We need the panel that closes the rear of a small tracked robot's welded aluminium hull; 30 a year. Measure from the floor, the centre plane and the hull's rear face (x = 0, forward positive).

The side walls are 264 mm apart. Their edge runs from (0, 90) up to (0, 141), slopes to (49, 183), then goes level. The floor panel's upturned end stops at height 90. The deck starts at x = 101 and takes M4 screws at x = 111, 45 either side of centre; its gasket reaches x = 121.

Behind the deck, on top, go a switch (19 mm thread, 22 mm collar), a charge socket (16 mm) and an aerial (6.5 mm). A 22 mm stop button faces rearward. Two M5 track-tensioning screws pass through the rear face at height 100, 124 either side, each pulling about 800 N. It works outdoors, in splashing water.

The panel follows the walls' edge, so one strip of 3 mm 5052 with two bends does it. It is laser-cut with all its holes, bent to a 3 mm inside radius, welded in and painted with the hull.

The level lip ends at x = 122, 1 mm past the gasket, so the gasket lies on metal over its full width. A 3 mm sheet holds only about four M4 threads, so the deck screws get 5.4 mm holes for clinch nuts.

Switch and socket sit at x = 75, 40 mm either side of centre, which leaves 15 mm between the switch's collar and the deck. The aerial stands apart at the right. Panel holes are 0.4 mm over their threads. The stop button is on the centre plane at height 112.

The tensioning screws' 5.5 mm holes are centred 8 mm from the welded walls, so their pull goes into the walls with little bending of the sheet.

The model, in CadQuery:

```python
"""Tail. Here x runs forward from the middle of the wheelbase, so the hull's rear face is at x = -322; z is the height above the floor."""

import cadquery as cq

CLEAR = {3: 3.4, 4: 4.5, 5: 5.5, 6: 6.6, 8: 9}
SIDES = (-1, 1)  # right, left


def grid(xs, ys):
    return [(x, y) for x in xs for y in ys]


AXLE_Z = 100
HULL_IN = 132
SKIN_T = 3
BEND_R = 3
SEAM_Z = 90
BROW_Z = 141
HULL_TOP = 183
TAIL_X, TAIL_TOP_X, TAIL_LIP_X = -322, -273, -200  # the rear face, the upper bend and the lip's end
TAIL_LINE = [(TAIL_LIP_X, HULL_TOP), (TAIL_TOP_X, HULL_TOP), (TAIL_X, BROW_Z), (TAIL_X, SEAM_Z)]
DECK_END_X, DECK_END_Y = (-211, 269), (-45, 45)
CLINCH_HOLE = 5.4
SWITCH_AT = (-247, 40)
SWITCH_D = 19
CHARGE_AT = (-247, -40)
CHARGE_D = 16
AERIAL_AT = (-243, -105)
AERIAL_D = 6.5
STOP_Z = 112
STOP_D = 22
PANEL_PLAY = 0.4
STOP_HOLE = STOP_D + PANEL_PLAY
DRAW_Y = 124


def bent_sheet(line, half_width, t=SKIN_T, r=BEND_R):
    """A bent sheet from its section's outside corners, with the metal to the left of the line."""
    corners = [cq.Vector(*p) for p in line]
    normals = [cq.Vector(0, 0, 1).cross(b - a).normalized() for a, b in zip(corners, corners[1:])]
    inside = [p + (m + n) * (t / (1 + m.dot(n))) for p, m, n in zip(corners, normals[:1] + normals, normals + normals[-1:])]
    sheet = cq.Workplane("XZ").polyline(corners + inside[::-1]).close().extrude(half_width, both=True)
    for bends, radius in ((corners[1:-1], r + t), (inside[1:-1], r)):
        for p in bends:
            sheet = sheet.edges(cq.selectors.NearestToPointSelector((p.x, 0, p.y))).fillet(radius)
    return sheet


TAIL_TOP_HOLES = [(p, CLINCH_HOLE) for p in grid(DECK_END_X[:1], DECK_END_Y)] + [(at, d + PANEL_PLAY) for at, d in ((SWITCH_AT, SWITCH_D), (CHARGE_AT, CHARGE_D), (AERIAL_AT, AERIAL_D))]
TAIL_BACK_HOLES = [((0, STOP_Z), STOP_HOLE)] + [((s * DRAW_Y, AXLE_Z), CLEAR[5]) for s in SIDES]

part = bent_sheet(TAIL_LINE, HULL_IN)
for at, diameter in TAIL_TOP_HOLES:
    part = part.cut(cq.Workplane("XY", origin=(0, 0, HULL_TOP)).moveTo(*at).circle(diameter / 2).extrude(-SKIN_T))
for at, diameter in TAIL_BACK_HOLES:
    part = part.cut(cq.Workplane("YZ", origin=(TAIL_X, 0, 0)).moveTo(*at).circle(diameter / 2).extrude(SKIN_T))

result = part
```
